- Insulates one pole's coil from the field core at the fan end of a 230 V motor, and supports the coil's end turns.
- Datum: the core's end face, on the shaft axis, pole along +y.
- Core: 79 × 77 mm, corners at radius 48.5, 30 mm deep. Behind the pole its edge has a vee, 31 mm wide at y = 38.5 and 10 mm wide at its floor, y = 34; a wire that passes the plate there hangs clear of the iron. The pole neck is 22 mm wide, its shoe lies between radii 21.5 and 24 and ends at y = 11.5. The coil's slots lie beside the neck, out to radius 31.5. A second insulator enters them from the far end.
- Coil: 110 turns of 0.63 mm enamelled wire, machine wound, with end turns 13 mm thick. The winder needs somewhere to anchor and lead its wire.
- The armature, 42 mm across, turns inside.
- The bracket's seats touch the core at |y| below 23.6 beyond x = ±38, and on 8.5 mm bosses at (±34.8, 13).
- Hot, tight winding. 600,000 a year, two in each motor.

Winding pulls hard on thin walls, and the coil runs hot beside iron, so the material is glass-filled, flame-retardant nylon. It is injection moulded, parted at the face that lies on the core.

A 2.5 mm plate covers the core's end. Near the bracket's bosses it stops at radius 32.5, and its broad part starts at y = 24, clear of the seats. Two open channels with 0.9 mm walls line the slots to 14.8 mm, just short of half the core, so the part from the other end never meets them; a film liner covers that joint. They taper by 0.6 degrees to leave the mould.

Two curved walls keep the end turns in place. The inner one, 10 mm high, holds them off the armature; the outer one is 7 mm high. For the winder there is a block with a 1.8 mm slit that anchors the wire, and two 2.6 mm pins that lead it.

The part in FreeCAD (millimetres):

```python
"""Front insulator."""

import FreeCAD as App
import Part
from FreeCAD import Vector
from math import acos, cos, pi, radians, sin, sqrt, tan

DRAFT = 1
LAMINATIONS = 60
LAMINATION = 0.5
STACK = LAMINATIONS * LAMINATION  # the die parts the stack by its height, within 0.25, so a sheet more or less may go into it
STATOR_X, STATOR_Y, STATOR_R = 39.5, 38.5, 48.5
BORE_R, SHOE_R, WINDOW_R, POLE_X, TIP_Y = 21.5, 24, 31.5, 11, 11.5
PLATE = 2.5
PLATE_Y = 24
LINER = 0.9
BULGE_R = 34.3
ANCHOR_W, ANCHOR_H, ANCHOR_SLIT_X, GUIDE_PIN = 17, 5.5, 6, (35, 29.5)  # on the front insulator


def block(x0, x1, y, z0, z1, draft=DRAFT):
    """A block from x0 to x1 and -y to y at z0, which narrows toward z1."""
    inward = abs(z1 - z0) * tan(radians(draft))
    sections = []
    for z, d in ((z0, 0), (z1, inward)):
        corners = [
            Vector(x0 + d, d - y, z),
            Vector(x1 - d, d - y, z),
            Vector(x1 - d, y - d, z),
            Vector(x0 + d, y - d, z),
        ]
        sections.append(Part.makePolygon(corners + corners[:1]))
    return Part.makeLoft(sections, True, True)


def boss(r, z0, z1, draft=DRAFT):
    """A round boss of radius r at z0, which narrows toward z1."""
    return Part.makeCone(r, r - abs(z1 - z0) * tan(radians(draft)), z1 - z0, Vector(0, 0, z0))


def polar(r, angle, centre=Vector(0, 0, 0)):
    return centre + Vector(r * cos(angle), r * sin(angle), 0)


def coil_slot(inset, from_y, corner):
    x, inner, outer = POLE_X + inset, SHOE_R + inset, WINDOW_R - inset
    # the two corners beside the pole are rounded about these centres
    inner_angle = acos((x + corner) / (inner + corner))
    outer_angle = acos((x + corner) / (outer - corner))
    inner_centre = polar(inner + corner, inner_angle)
    outer_centre = polar(outer - corner, outer_angle)

    p1 = polar(inner, inner_angle)
    p2 = Vector(sqrt(inner**2 - from_y**2), from_y, 0)
    p3 = Vector(sqrt(outer**2 - from_y**2), from_y, 0)
    p4 = polar(outer, outer_angle)
    p5 = Vector(x, outer_centre.y, 0)
    p6 = Vector(x, inner_centre.y, 0)
    curves = [
        Part.Arc(p1, polar(inner, pi / 4), p2),
        Part.LineSegment(p2, p3),
        Part.Arc(p3, polar(outer, pi / 4), p4),
        Part.Arc(p4, polar(corner, (pi + outer_angle) / 2, outer_centre), p5),
        Part.LineSegment(p5, p6),
        Part.Arc(p6, polar(corner, pi + inner_angle / 2, inner_centre), p1),
    ]
    return Part.Wire([curve.toShape() for curve in curves])


def coil_slots(inset, from_y, z0):
    """Both slots beside one pole, from z0 down to the middle of the stack."""
    depth = z0 + STACK / 2 - 0.2
    inward = depth * tan(radians(0.6))
    top = coil_slot(inset, from_y, 0.5).translated(Vector(0, 0, z0))
    bottom = coil_slot(inset + inward, from_y + inward, 0.5 - inward).translated(
        Vector(0, 0, z0 - depth)
    )
    slot = Part.makeLoft([top, bottom], True, True)
    return slot.fuse(slot.mirror(Vector(0, 0, 0), Vector(1, 0, 0)))


def coil_bores():
    return coil_slots(LINER + 0.03, TIP_Y - 2, PLATE)


def insulator(plate):
    """Lines one pole and its two slots, and holds the end of its coil between two walls."""
    part = (
        plate.fuse(Part.makeCylinder(WINDOW_R + 1, PLATE))
        .cut(Part.makeCylinder(BORE_R + 0.5, PLATE))
        .common(Part.makeBox(2 * STATOR_R, STATOR_R, PLATE, Vector(-STATOR_R, TIP_Y, 0)))
        .fuse(coil_slots(0.03, TIP_Y, 0))
        .cut(coil_bores())
    )
    for inner, high in ((BORE_R + 0.8, 10), (BULGE_R + 0.1, 7)):
        top = PLATE + high
        ring = boss(inner + 2.2, PLATE, top).cut(boss(inner, PLATE, top, -DRAFT))
        sector = block(1 - POLE_X, POLE_X - 1, STATOR_Y / 2, PLATE, top).translated(
            Vector(0, STATOR_Y / 2, 0)
        )
        part = part.fuse(ring.common(sector))
    return part


x, y = GUIDE_PIN
plate = Part.makeBox(
    2 * STATOR_X, STATOR_Y - PLATE_Y, PLATE, Vector(-STATOR_X, PLATE_Y, 0)
).common(Part.makeCylinder(STATOR_R, PLATE))
part = insulator(plate)
# the winder anchors its wire in this block and leads it round the two pins
part = part.fuse(
    block(-ANCHOR_W / 2, ANCHOR_W / 2, 1.7, PLATE, ANCHOR_H).translated(Vector(0, STATOR_Y - 1.8, 0))
)
part = part.cut(block(-0.9, 0.9, 1.8, ANCHOR_H, 0).translated(Vector(-ANCHOR_SLIT_X, STATOR_Y, 0)))
for pin_x in (x, -x):
    part = part.fuse(boss(1.3, PLATE, ANCHOR_H).translated(Vector(pin_x, y, 0)))

result = part.removeSplitter()
Part.show(result)
```
